Design the lid of a flywheel's vacuum housing. Its datum is the housing's top face, 352 mm across, which has an O-ring groove from 300 to 313 mm and twelve M10 threads on a 330 mm circle.

A bearing carrier stands up through that face. Its flange of 290 mm reaches 6 mm high and has to centre the lid; its body of 240 mm reaches 74, and a shaft with its sensor cap reaches 115. Two sealed connectors go through the side at height 105, 60 degrees apart. Each needs a 22 mm port, a flat sealing face for its 46 mm flange and four M4 threads on a 37 mm circle. The outside air presses with 1 bar, and the vacuum must hold for months between services. A shelf hangs 225 mm above. Yearly need: 300.

Tightness decides the material: a casting may leak through its pores, so the cover is turned from a forged round of 6061-T6. The sealing face and the 290.2 mm pilot that fits over the carrier's flange are cut in one setting, which keeps them square.

A 24 mm flange takes the twelve bolts. Above it the body narrows to 290 mm, which leaves room for the bolt heads. The inside is 250 mm wide and 124 high, so it clears the carrier by 5 mm all round and the sensor cap by about 9. The roof is 16 mm thick; under 1 bar it bears about 1.24 x 0.1 x (125/16)² = 8 MPa.

The 20 mm side wall is set by the connectors. Their 48 mm flats are milled into it, and their M4 threads end blind, so that no screw hole opens into the vacuum.

The part in build123d (millimetres):

```python
"""Cover."""

import math
from build123d import *

PITCH = {3: 0.5, 4: 0.7, 5: 0.8, 6: 1, 8: 1.25, 10: 1.5, 12: 1.75, 16: 2, 20: 2.5}
CLEAR = {3: 3.4, 4: 4.5, 5: 5.5, 6: 6.6, 8: 9, 10: 11, 12: 13.5, 16: 17.5}
HOUSING_D = 352
HOUSING_H = 815
END_BOLTS = (330, 12, 15)
CARRIER_D = 290
CARRIER_BODY = 240
CARRIER_T = 18
UPPER_SEAT = 803
COVER_D, COVER_H, COVER_FLANGE, COVER_TOP = 290, 140, 24, 16
UPPER_PLUG = (COVER_D / 2 - 2, 105)
PLUG_PORT = 22
PLUG_SPOT = 48
PLUG_SCREWS = (37, 4, 45)
PLUG_THREAD = (4, 9)
PROBE_WAY = 180
UPPER_COIL_WAY = 120
ORIGIN = [(0, 0)]
UP = (Align.CENTER, Align.CENTER, Align.MIN)


def circle(d, n, start=0):
    turns = [math.radians(start + k * 360 / n) for k in range(n)]
    return [(d / 2 * math.cos(t), d / 2 * math.sin(t)) for t in turns]


def facing(way, at):
    """An upright face that looks toward the compass angle way: y is up, z points out."""
    return Location(at, (0, 0, way + 90)) * Rot(90, 0, 0)


def radial(way, r, z):
    """A flat on a round body's side."""
    return Rot(0, 0, way) * facing(0, (r, 0, z))


def rod(d, z0, z1, at=ORIGIN, on=Location(), mode=Mode.ADD):
    with Locations(*[on * Pos(x, y, min(z0, z1)) for x, y in at]):
        Cylinder(d / 2, abs(z1 - z0), align=UP, mode=mode)


def bore(d, z0, z1, at=ORIGIN, on=Location()):
    rod(d, z0, z1, at, on, Mode.SUBTRACT)


def core_size(d, pitch=None):
    return round(d - (pitch or PITCH[d]) + 0.01, 1)


def tap(d, mouth, end, at=ORIGIN, on=Location()):
    """Blind tapped holes; the core is drilled two pitches further."""
    bore(d, mouth, end, at, on)
    bore(core_size(d), mouth, end + math.copysign(2 * PITCH[d], end - mouth), at, on)


def turned(*profile, on=Location(), mode=Mode.ADD):
    """A profile of (radius, z) revolved about z; a third number rounds that corner."""
    with BuildSketch(Plane(on * Plane.XZ.location), mode=Mode.PRIVATE) as section:
        Polygon(*[corner[:2] for corner in profile], align=None)
        for r, z, size in (corner for corner in profile if len(corner) > 2):
            fillet(section.vertices().sort_by_distance((r, z))[0], size)
    revolve(section.sketch, axis=Axis.Z.located(on), mode=mode)


COVER_PLUG_FACES = [radial(way, *UPPER_PLUG) for way in (PROBE_WAY, UPPER_COIL_WAY)]

r, crown, room, pilot = HOUSING_D / 2, COVER_D / 2, CARRIER_BODY / 2 + 5, CARRIER_D / 2 + 0.1
step = UPPER_SEAT + CARRIER_T - HOUSING_H + 0.5
with BuildPart() as cover:
    turned((pilot, 0), (r - 1, 0), (r, 1), (r, COVER_FLANGE - 1), (r - 1, COVER_FLANGE), (crown, COVER_FLANGE), (crown, COVER_H - 4), (crown - 4, COVER_H),
           (0, COVER_H), (0, COVER_H - COVER_TOP), (room, COVER_H - COVER_TOP, 3), (room, step), (pilot, step))
    bore(CLEAR[10], 0, COVER_FLANGE, circle(*END_BOLTS))
    for face in COVER_PLUG_FACES:
        bore(PLUG_SPOT, 0, 5, on=face)
        bore(PLUG_PORT, -25, 0, on=face)
        tap(PLUG_THREAD[0], 0, -PLUG_THREAD[1], circle(*PLUG_SCREWS), face)

result = cover.part
```
